Behind the driven front plates of a walking robot's thigh runs a second pair of plates. A pushrod pulls on this pair to swing the leg. Design one plate; four are needed a year.

Datum: the knee pivot; x to the rear, y up.
- Pivots at (0, 0) and (0, 130), on greased 5.25 mm journals made for a 2 mm plate with 0.3 mm of end play.
- M3 cross rods at (0, 23) and (0, 115). The upper one takes the pushrod: up to 64 N with the drive stalled at the end of the swing, and up to 37 N across the plate.
- The pelvis's flat underside lies 21.5 mm above the hip pivot, and its rear edge is in line with that pivot.
- The thigh swings 20° each way. The hip also rolls 12° outward about an axis level with the hip pivot, and the plate's outer face is 46 mm out from it.
- With the leg straight, the shin's plate starts 20 mm below the knee pivot. It swings 20° each way about a pivot 30 mm below the knee pivot, and its upper rear corner is cut at 45°.
- It must work with either face inward.

The hard corner is the top front one. With the thigh 20° forward and the hip rolled out 12°, a corner 8 mm ahead of the pivot and 9 mm above it rises to about 20 mm, under a pelvis at 21.5 mm. At 11 mm above the pivot it would touch. So the top edge falls 2 mm toward the front and passes with a little over 1 mm. Behind the pivot there is no pelvis overhead, and there the plate flares to x 36.

At the knee the rear corner is cut at 45°. Left square at x 22, it would drop to 17 mm below the pivot with the thigh forward, and still clear the cut corner of the shin's plate by over 10 mm. The two would meet only if both were left square, so the cut here is spare room.

The pushrod bends the plate in its own plane, where it is some 37 mm wide, and the stress is a few MPa at most. So 2 mm HIPS sheet is enough, milled to outline. The pivot holes are reamed to 5.3 mm at full length, and the 3.2 mm rod holes have lead-ins on both faces.

The part in CadQuery (millimetres):

```python
"""Rear thigh link."""

import cadquery as cq

LINK = 130  # pivot centres of thigh and shin
LEAD_IN = 0.3  # at the mouth of a hole
SHEET = 2
PLATE_CORNER = 0.8
REAR_THIGH_OUTLINE = [(-8, -10), (3, -10), (22, 9), (22, 87), (36, 141), (-8, 139)]  # the top falls to the front, to pass under the pelvis with the hip rolled out
TIE_AT, ANCHOR_AT = 23, 115  # the rear links' two cross rods
M3_RUN = 3.2
PIVOT_RUN = 5.3

plate = (
    cq.Workplane("XY")
    .polyline(REAR_THIGH_OUTLINE)
    .close()
    .extrude(SHEET / 2, both=True)
    .edges("|Z")
    .fillet(PLATE_CORNER)
)

plate = (
    plate.copyWorkplane(cq.Workplane("XY", origin=(0, 0, SHEET / 2)))
    .pushPoints([(0, along) for along in (0, LINK)])
    .hole(PIVOT_RUN)
)

for face in (1, -1):
    mouth = cq.Plane(origin=(0, 0, face * SHEET / 2), xDir=(1, 0, 0), normal=(0, 0, face))
    plate = (
        plate.copyWorkplane(cq.Workplane(mouth))
        .pushPoints([(0, face * at) for at in (TIE_AT, ANCHOR_AT)])  # local y turns over with the face
        .cskHole(M3_RUN, M3_RUN + 2 * LEAD_IN, 90)
    )

result = plate
```
